Under the floor of a module bay, a spring has to lift the module slightly once its catches are freed. Take X from the bay's middle and Y from the rail face. The chamber spans X ±5.4 and Y 6.15 to 11.2 and is 10.4 mm wide. The module's key, 1 mm along X and 3.3 mm across, comes down at X -2.6. It should meet at least 4 N after pressing the spring by 1.2 mm, and the key's length will be set to suit. An earth fork 1.2 mm thick and 3.6 mm wide along X rises through the middle of the chamber and may anchor the spring, but must be free to flex. The spring goes in from the side, before the fork. Temperatures run from -40 to +80 °C, and 200,000 are needed a year.

A leaf folded into a hairpin fills the low chamber: one leg lies on the bottom, and the other slopes up to the roof. I form it from hard stainless strip, 0.3 x 4.4 mm, with 1.2 mm inside radii, four times the thickness.

A slot 5.3 x 1.5 mm runs through both legs. The fork stands in it and keeps the leaf from sliding out, with just over 0.5 mm free at each end for the prongs. The key is wider than the slot, so it bears on the metal at both sides.

The key presses 7.6 mm from the upright. Nothing holds the lower leg down, so it bends as well and lifts a little at the upright. Bending of both legs and the roughly 3 mm upright gives about 4.2 N/mm, so 1.2 mm needs about 5 N, above the 4 N asked. The stress at the root is then 5 x 7.6 / 0.066 = 580 MPa, which hard 301 strip bears. The actual lift is to be tested with a module.

The part in build123d (millimetres):

```python
"""Release spring."""

from build123d import *

WALL = 0.8
FLOOR = 12
CEILING = FLOOR - WALL
SILL, RELEASE_T, RELEASE_R, RELEASE_W, RELEASE_SLOT = 6.2, 0.3, 1.2, 4.4, 1.5
RELEASE_PATH = [(-5.1, SILL + RELEASE_T / 2), (5, SILL + RELEASE_T / 2), (5, 9.3), (-4.5, CEILING - RELEASE_T / 2)]
FORK = 1.9
FRONT = Plane((0, 0, 0), x_dir=(1, 0, 0), z_dir=(0, 1, 0))


def band(path, t, r):
    """The edge view of a strip, bent along its middle line with inside radius r."""
    with BuildSketch() as sketch:
        with BuildLine():
            FilletPolyline(*path, radius=r + t / 2)
        trace(line_width=t)
    return sketch.sketch


def strip(path, t, r, width):
    edge = band(path, t, r)
    with BuildPart() as bent:
        extrude(edge, width / 2, both=True)
    return bent.part


bent = strip(RELEASE_PATH, RELEASE_T, RELEASE_R, RELEASE_W)
with BuildPart() as leaf:
    add(bent)
    with BuildSketch(FRONT):  # the earth fork stands in these slots and anchors the leaf
        SlotCenterToCenter(2 * FORK, RELEASE_SLOT)
    extrude(amount=FLOOR, mode=Mode.SUBTRACT)

result = leaf.part
```
